We need the plate that closes the underside of an autosampler's base; 800 a year. Datum: tray axis, x right, y to the tail, mm.

It lies inside the housing's skirt: radius 107 in front, x = -107 on the left, y = 357 at the tail, and on the right an arc of radius 497 about (-390, 0); the two corners at the tail have radius 4. It is clamped between a flat mount and chassis feet with M4 threads at (-50, 54), (71, 128), (-77, 247). Housing bosses for 3.9 mm screws lie at radius 88, at 200, 270 and 340°.

Through it pass:
- M4 screws, down into threads in the mount, at (-70, 60), (0.4, 208.9)
- pin collars, 9 across, 1 above the mount, under two more chassis feet, 11 across and with 0.1 play on the pins, at (60, 70), (12, 244)
- screw heads, 9.5 across, at (-20, 56), (66, 95), (-75, 300)
- a cable duct, 11.2 wide, from 6 before to 90 behind (-57, 127), heading 94°.

Heat-shield tubes, 42 outside and 40 inside, stand on it round hot 32 mm cans at (24.9, 184.4), (-31.1, 223.6) and draw air from below. Solvent may drip on it.

This is a flat closing plate with many openings, so I laser-cut it from galvanised sheet. At 800 a year a blanking die isn't worth its cost, and the zinc protects the faces from drips.

The thickness is 1.2 mm. The pin collars stand 1 mm above the mount, so a thinner plate than that would let the chassis feet land on the collars instead of on the sheet.

The edge follows the skirt with about 0.8 mm of gap all round. Under each heat shield the hole is 39 mm: the tube's whole 1 mm wall rests on the rim, and 3.5 mm stays open round the can for air. The duct's slot is 14 mm wide, 1.4 mm clear on each side.

The chassis screws and tapping screws get 4.5 mm holes, the two M4 screws into the mount 5 mm, the collars 10 mm and the host's screw heads 13 mm. The pins locate the chassis, so the holes for screws and heads needn't be close. But the sheet can shift 0.25 mm on its chassis screws and the chassis 0.05 mm on the pins, 0.3 mm together. A 9.5 mm hole would leave only 0.25 mm round a collar, so the sheet could land on it. 10 mm leaves 0.5 mm, of which 0.2 mm is for errors of position, and the 11 mm feet still land on the sheet. For the two screws into the mount, 4.5 mm would leave 0.25 mm against the same 0.3 mm, so the sheet could keep a screw from its thread; 5 mm again leaves 0.2 mm to spare.

CAD program (build123d, mm):

```python
"""Bottom cover."""

import math
from build123d import *

def polar(radius, angle, about=(0, 0)):
    return (about[0] + radius * math.cos(math.radians(angle)), about[1] + radius * math.sin(math.radians(angle)))


def rounded(points, radius):
    return [(x, y, radius) for x, y in points]


TOWER_AT = (-57, 127)
REACH = 100
BASE_R, BASE_TAIL_Y, BASE_FLANK_R, BASE_CORNER_R = 110, 360, 500, 7
COVER_BOSSES = [polar(88, a) for a in (200, 270, 340)]
INLET_ANGLES = (35, 75)
INLETS = [polar(REACH, a, TOWER_AT) for a in INLET_ANGLES]
SHIELD_D = 42
SHIELD_WALL = 1
DUCT_ANGLE = 94
DUCT_WAY = 7
COVER_SLOT_X = (-8, 94)


def at_duct(x, y):
    return polar(y, DUCT_ANGLE + 90, polar(x, DUCT_ANGLE, TOWER_AT))


COVER_T = 1.2
COVER_INSET = 3.8
HOST_HOLES = [(-20, 56), (66, 95), (-75, 300)]  # three M5 screws keep the mount on the host when the sampler is lifted off
HOLD_DOWNS = [(-70, 60), polar(REACH, sum(INLET_ANGLES) / 2, TOWER_AT)]
DOWEL_COLLAR_D = 9
FEET = [(-50, 54), (71, 128), (-77, 247)]
DOWEL_FEET = [(60, 70), (12, 244)]
CLEAR = {2: 2.4, 2.5: 2.9, 3: 3.4, 4: 4.5, 5: 5.5}


def outline(points):
    """Corners as (x, y), or as (x, y, radius)."""
    with BuildSketch() as sketch:
        Polygon(*[p[:2] for p in points], align=None)
        for x, y, radius in [p for p in points if len(p) == 3]:
            fillet(sketch.vertices().sort_by_distance((x, y))[0], radius)
    face = sketch.face()
    return face if face.normal_at().Z > 0 else -face


def prism(plane, points, amount, radius=0, taper=0, mode=Mode.ADD):
    face = plane * outline(rounded(points, radius) if radius else points)
    extrude(face if amount > 0 else -face, abs(amount), taper=taper, mode=mode)


def corners(x0, x1, y0, y1):
    return [(x0, y0), (x1, y0), (x1, y1), (x0, y1)]


def rounds(plane, points, d, amount, mode=Mode.ADD):
    with BuildSketch(plane) as sketch:
        with Locations(*points):
            Circle(d / 2)
    extrude(sketch.sketch, amount, mode=mode)


def holes(plane, points, d, amount):
    rounds(plane, points, d, amount, Mode.SUBTRACT)


def base_outline(inset=0):
    """Round in front, straight on the left, and one large arc from the right to the tail."""
    r, flank, y = BASE_R - inset, BASE_FLANK_R - inset, BASE_TAIL_Y - inset
    tail = (BASE_R - BASE_FLANK_R + math.sqrt(flank**2 - y**2), y)
    with BuildSketch() as sketch:
        with BuildLine():
            ThreePointArc((-r, 0), (0, -r), (r, 0))
            RadiusArc((r, 0), tail, -flank)
            Polyline(tail, (-r, y), (-r, 0))
        make_face()
        fillet(sketch.vertices().group_by(Axis.Y)[-1], BASE_CORNER_R - inset)
    return sketch.face()


# The sheet shifts on the chassis screws, so the mount's screws and collars get wider holes
COVER_HOLES = [(FEET + COVER_BOSSES, CLEAR[4]), (HOLD_DOWNS, CLEAR[4] + 0.5), (DOWEL_FEET, DOWEL_COLLAR_D + 1), (HOST_HOLES, 13), (INLETS, SHIELD_D - 3 * SHIELD_WALL)]
COVER_SLOT = rounded([at_duct(*at) for at in corners(*COVER_SLOT_X, -DUCT_WAY, DUCT_WAY)], 3)

with BuildPart() as cover:
    extrude(base_outline(COVER_INSET), COVER_T)
    for points, d in COVER_HOLES:
        holes(Plane.XY, points, d, COVER_T)
    prism(Plane.XY, COVER_SLOT, COVER_T, mode=Mode.SUBTRACT)

result = cover.part
```
